This link turns under the yaw motor of a drone's camera mount and carries everything below. Datum: yaw axis, z 0 on the link's lower face, x toward the tail of the aircraft.

- Yaw motor: 20 mm across and 9 mm high, standing on z 5. It has a 6 mm pilot and three M2 threads on a 10 mm circle at 60, 180 and 300 degrees.
- Fixed ring above: its lower face is at z 10.5. An arc slot there, 1.7 mm deep, 3 mm wide and at radius 10.85, is centred on +x and spans 150 degrees each way to the centres of its round ends. It must stop you at 143.5 degrees.
- Next link: hangs from z 0, with its rear face at x 33 and two M2 threads at x 30.5, y ±3.4.
- Fine camera leads come down the motor's hollow shaft and go to the next link.
- A cover disc, 16.6 x 0.8 mm, closes the underside.

Up to 5 N hangs on it. Outdoors, 200 a year.

Five newtons at 33 mm is small, so stiffness, wiring and the stop shape this link. I mill it from 6061, which keeps the motor's seat and the tail true to each other.

- A skirt with a 21 mm bore surrounds the motor with 0.5 mm to spare and keeps spray off it. It ends at z 10, half a millimetre under the fixed ring.
- One lug stands 1.8 mm higher, on the tail's side, and runs in the ring's slot as the stop.
- The motor bolts to a web 1.5 mm thick. The well beneath gives the leads room to twist, and the disc closes it.
- The tail is 11 mm wide and 5 mm thick. A groove 3 x 2.5 mm in its lower face leads the wires along it. Even at its screw holes, bending stays under about 10 MPa.
- Two clearance holes near its end take the screws into the next link.

The part in build123d (millimetres):

```python
"""Yaw cup."""

import math
from build123d import *

SERVO_H = 9
SERVO_PCD = 10
SERVO_PILOT = 6
SERVO_SCREWS = [(SERVO_PCD / 2 * math.cos(math.radians(a)), SERVO_PCD / 2 * math.sin(math.radians(a))) for a in (60, 180, 300)]
CUP_D, CUP_BORE, CUP_T, CUP_WEB, CUP_EDGE = 24, 21, 5, 1.5, 0.8
WELL_D, DISC_D, DISC_T = 15, 17, 0.8
TAIL_W, TAIL_SCREW_Y, TAIL_BLEND, GROOVE_W, GROOVE_H = 11, 3.4, 3, 3, 2.5
YOKE_Y = 14
ROLL_Y = YOKE_Y + 2 * CUP_T + SERVO_H
STOP_R = 11.25
STOP_W = 5
LUG_ARC = 157
YAW_CUP = (ROLL_Y, 5, False, (1.8, 180, LUG_ARC))
M2_CLEAR = 2.2
UP = (Align.CENTER, Align.CENTER, Align.MIN)
DOWN = (Align.CENTER, Align.CENTER, Align.MAX)
CUT = Mode.SUBTRACT


def arc_slot(radius, width, middle, half):
    with BuildSketch() as slot:
        SlotArc(Edge.make_circle(radius, start_angle=-half, end_angle=half), width, rotation=middle)
    return slot.sketch


def cup_outline(tail):
    with BuildSketch() as outline:
        Circle(CUP_D / 2)
        Rectangle(tail, TAIL_W, align=(Align.MIN, Align.CENTER))
        fillet([v for v in outline.vertices() if 0 < v.X < CUP_D / 2], TAIL_BLEND)
    return outline.sketch


TAIL_THREAD = 5.5                            # drilled depth in a tail's end


def make_cup(tail, skirt, tapped, stop):
    """A link of the gimbal: its outer face on z = 0, its motor above, its tail along x."""
    step, middle, half = stop
    high = skirt + max(step, 0)
    with BuildPart() as cup:
        extrude(cup_outline(tail), amount=CUP_T)
        chamfer([e for e in cup.faces().sort_by(Axis.Z)[0].edges() if e.center().X < tail - 0.1], CUP_EDGE)
        with Locations((0, 0, CUP_T)):
            Cylinder(CUP_D / 2, high, align=UP)
            Cylinder(CUP_BORE / 2, high, align=UP, mode=CUT)
        extrude(Pos(0, 0, CUP_T + high) * arc_slot(STOP_R, STOP_W, middle, half), amount=-abs(step), mode=CUT)
        Cylinder(WELL_D / 2, CUP_T - CUP_WEB, align=UP, mode=CUT)
        Cylinder(DISC_D / 2, DISC_T, align=UP, mode=CUT)
        Cylinder(SERVO_PILOT / 2, CUP_T, align=UP, mode=CUT)
        Box(tail, GROOVE_W, GROOVE_H, align=(Align.MIN, Align.CENTER, Align.MIN), mode=CUT)
        with Locations(*SERVO_SCREWS):
            Cylinder(M2_CLEAR / 2, CUP_T, align=UP, mode=CUT)
        for y in (-TAIL_SCREW_Y, TAIL_SCREW_Y):
            if tapped:
                with Locations(Pos(tail, y, CUP_T / 2) * Rot(0, 90, 0)):
                    Cylinder(1, TAIL_THREAD - 1.2, align=DOWN, mode=CUT)
                    Cylinder(0.8, TAIL_THREAD, align=DOWN, mode=CUT)
            else:
                with Locations((tail - CUP_T / 2, y)):
                    Cylinder(M2_CLEAR / 2, CUP_T, align=UP, mode=CUT)
    return cup.part


result = make_cup(*YAW_CUP)
```
